- **Job:** clamp the outer ring of a motor shaft's rear bearing, so that this bearing holds the shaft endwise in both directions.
- **Datum:** the bearing's front face, z to the rear.
- **Bearing:** 30 x 42 x 7. Its turning inner ring must stay free.
- **Plate behind:** encloses the bearing from z = 2.1 to a lip at z = 7. Three M2.5 screws come through it on a 49 mm circle from 0°, and end at z = -0.8.
- **Room:** a rotor with magnets, 54.8 mm across, turns at up to 3,000 rpm and ends at z = -2. Fixed windings leave 58.6 mm diameter.
- **Load:** about 200 N of thrust.
- **Surroundings:** closed and dry, warm from the motor.
- **Number:** 600 a year.

There are only 2 mm between bearing and rotor, so the clamp is a flat ring with a thin lip, turned from stainless steel 303. That steel is hardly magnetic, which matters beside the rotor's magnets.

The lip is 1 mm thick and leaves 1 mm to the rotor. Its 39.6 mm bore covers 1.2 mm of the bearing's outer ring and stays off the inner one. Behind it, a 42.1 mm recess fits over the bearing.

The ring ends at z = 1.7, so 0.4 mm stays open to the plate, for the screws to squeeze the bearing, not ring against plate. A gap of 0.1 mm would be too little: an ordinary bearing's rings may be 0.12 mm narrow, and the depths of ring and plate vary too, so the bearing could be left loose endwise. With 0.4 mm, the narrowest bearing still leaves 0.28 mm for those depths, and the screws still engage 2.5 mm of thread. Tapping the ring itself saves nuts, for which there is no room: 2.5 mm of M2.5 thread carries 67 N per screw. At 55 mm across, it clears the windings by 1.8 mm all round.

The model, in FreeCAD:

```python
"""Large bearing keeper. It clamps the rear bearing against the rear plate's lip, so that this bearing takes the wave generator's thrust both ways.
Here z counts from the joint's output face: the bearing's front face, the brief's datum, is at z = 100."""

import math
import FreeCAD as App
import Part
from FreeCAD import Vector

SEAT_LEAD = 0.3
SLIDE = 0.1

ball_od, ball_width = 42, 7
plate_top = 109
keeper_d, keeper_z = 55, 99
screw_m, screw_count, screw_pcd = 2.5, 3, 49

LIP = 2
KEEPER_T = 2.7  # ends 0.4 short of the rear plate, so that the screws squeeze even a narrow bearing
BEARING_LIP = 2.4

rear_ball_z = plate_top - LIP - ball_width
keeper_end = keeper_z + KEEPER_T


def bearing_keeper_section():
    lip, seat = ball_od - BEARING_LIP, ball_od + SLIDE
    corners = [
        (lip / 2, keeper_z),
        (keeper_d / 2, keeper_z),
        (keeper_d / 2, keeper_end),
        (seat / 2 + SEAT_LEAD, keeper_end),
        (seat / 2, keeper_end - SEAT_LEAD),
        (seat / 2, rear_ball_z),
        (lip / 2, rear_ball_z),
    ]
    points = [Vector(x, 0, z) for x, z in corners]
    return Part.Face(Part.makePolygon(points + points[:1]))


part = bearing_keeper_section().revolve(Vector(0, 0, 0), Vector(0, 0, 1), 360)

holes = []
for k in range(screw_count):
    a = math.radians(360 * k / screw_count)
    spot = Vector(screw_pcd / 2 * math.cos(a), screw_pcd / 2 * math.sin(a), keeper_z - 1)
    holes.append(Part.makeCylinder(screw_m / 2, KEEPER_T + 2, spot))

result = part.cut(holes)
Part.show(result)
```
